The top of an aluminium slide has an open passage along its whole 360 mm, in which a thin steel strip moves. Design the lid.

The passage is 64 mm wide. In each wall runs a groove, 1.5 mm deep, from 2 to 4 mm below the slide's top face. The moving strip comes up to 11.8 mm below that face, and guides at both ends reach up to 4.5 mm below it. A machine frame may be bolted flat across the slide, so the lid must not hold it off. Both ends of the passage are closed later by end caps, which can also keep the lid from sliding out. No screws of its own, please: it comes off for cleaning once a cap is removed. The only load is a hand. It must not bind between 10 and 50 °C. 400 a year.

The section is the same from end to end, so it is extruded in ABS and sawn. A plain die is cheap enough at 400 a year, and the tongues need no milling.

Tongues 1.7 mm thick run in the 2 mm grooves, with 0.3 mm of play at each side. When they rest on the groove's floor, the top lies 0.3 mm below the slide's. A flush top would leave no room for the extrusion's tolerance: a height of 4 mm can come out some 0.2 mm over, and the lid would then hold a machine frame off the slide. So the top stands only 3.7 mm above the tongues' undersides, and 0.2 mm over still leaves 0.1 mm under the frame. The lid is 2.7 mm thick, which is ample for a hand. Its edges end 4 mm below the slide's top face, so it stays 0.5 mm above the end guides and well clear of the strip.

It slides in from one end, and the caps then hold it without screws.

The length is 358.6 mm, 0.7 mm short at each end. From 20 to 50 °C ABS outgrows the aluminium by about 359 × 67 × 10⁻⁶ × 30 = 0.7 mm, half of the room provided.

The part in CadQuery (millimetres):

```python
"""Panel."""

import cadquery as cq

SLIDE_L = 360.0
TOP = 118.0
PASSAGE_W = 64.0  # the strip's way through the slide, under the panel
GROOVE_W, GROOVE_H, GROOVE_Z = 67.0, 2.0, 114.0  # for the panel's tongues
PANEL_T, PANEL_PLAY, PANEL_END = 2.7, 0.3, 0.7  # at its ends it has room to grow at 60 C
PANEL_DROP = 0.3  # its top lies so far under the slide's: room for the extrusion's tolerance under a machine frame


def panel_section():
    """Y across, Z up from the slide's top."""
    side, tongue, foot = PASSAGE_W / 2 - PANEL_PLAY, GROOVE_W / 2 - PANEL_PLAY, GROOVE_Z - TOP
    half = [(side, -PANEL_DROP), (side, foot + GROOVE_H - PANEL_PLAY), (tongue, foot + GROOVE_H - PANEL_PLAY), (tongue, foot), (side - PANEL_T, foot), (side - PANEL_T, -PANEL_DROP - PANEL_T)]
    return half[::-1] + [(-y, z) for y, z in half]


result = (
    cq.Workplane("YZ")
    .polyline(panel_section())
    .close()
    .extrude(SLIDE_L / 2 - PANEL_END, both=True)
)
```
